- Keeps rain out of an outdoor camera housing, at the joint between the housing's rim and its flat mounting plate.
- Plate: 172 × 108 mm, corners of 10. It stands upright, also when the housing is fitted.
- Housing rim: same outline, cast and painted, 4.5 mm wide along the sides. Its inner corners have a radius of 22.
- Four posts inside hold rim and plate 1 mm apart, whatever the screws' torque.
- The joint is opened when a camera is changed.
- Air from -10 to 40 °C, in sunlight and driven rain.
- 400 a year.

The posts fix the gap at 1 mm, so the seal must fill it with a light, steady pressure and forgive an uneven casting. A solid rubber sheet would need far more force on a rim only 4.5 mm wide. I choose closed-cell EPDM foam, which takes up no water and stands weather.

It is 1.5 mm thick as cut, so the joint squeezes it by a third. That leaves some reserve where the painted rim lies low.

The ring copies the rim: 172 × 108 outside, 163 × 99 inside. The large inner corners make it wider there, which helps the thin ring keep its shape while it is laid in place. No screws pass through, so there are no holes to leak.

The plate stands upright, and a loose ring would slip down more than 11 mm before it hung on the posts, right off a rim 4.5 mm wide. So I order the foam with acrylic adhesive on one face, and the ring is stuck to the plate, edge to edge, before the housing is fitted. A film of 0.1 mm leaves the foam 0.9 mm and raises its squeeze from 33 to 40%, which soft foam takes easily.

Laser cutting from sheet needs no die, and the ring is replaced cheaply whenever the housing is opened. The old one is peeled off, and the plate wiped clean of adhesive before the new one goes on.

CAD program (CadQuery, mm):

```python
"""Camera gasket; its face at z = 0 carries adhesive and is stuck to the plate."""

import cadquery as cq

FOAM = 1.5  # free thickness over gap: a foam seal is squeezed by a third


def rounded_block(length, height, radius, thickness):
    return (
        cq.Workplane("XY")
        .rect(length, height)
        .extrude(thickness)
        .edges("|Z")
        .fillet(radius)
    )


CAMERA_H = 108
CAMERA_R = 10
CAMERA_L = 172
GASKET_GAP = 1
CASE_WALL = 4.5
CASE_ROOM_R = 22
outside = (CAMERA_L, CAMERA_H, CAMERA_R)
inside = (CAMERA_L - 2 * CASE_WALL, CAMERA_H - 2 * CASE_WALL, CASE_ROOM_R)
gap = GASKET_GAP

result = rounded_block(*outside, FOAM * gap).cut(rounded_block(*inside, FOAM * gap))
```
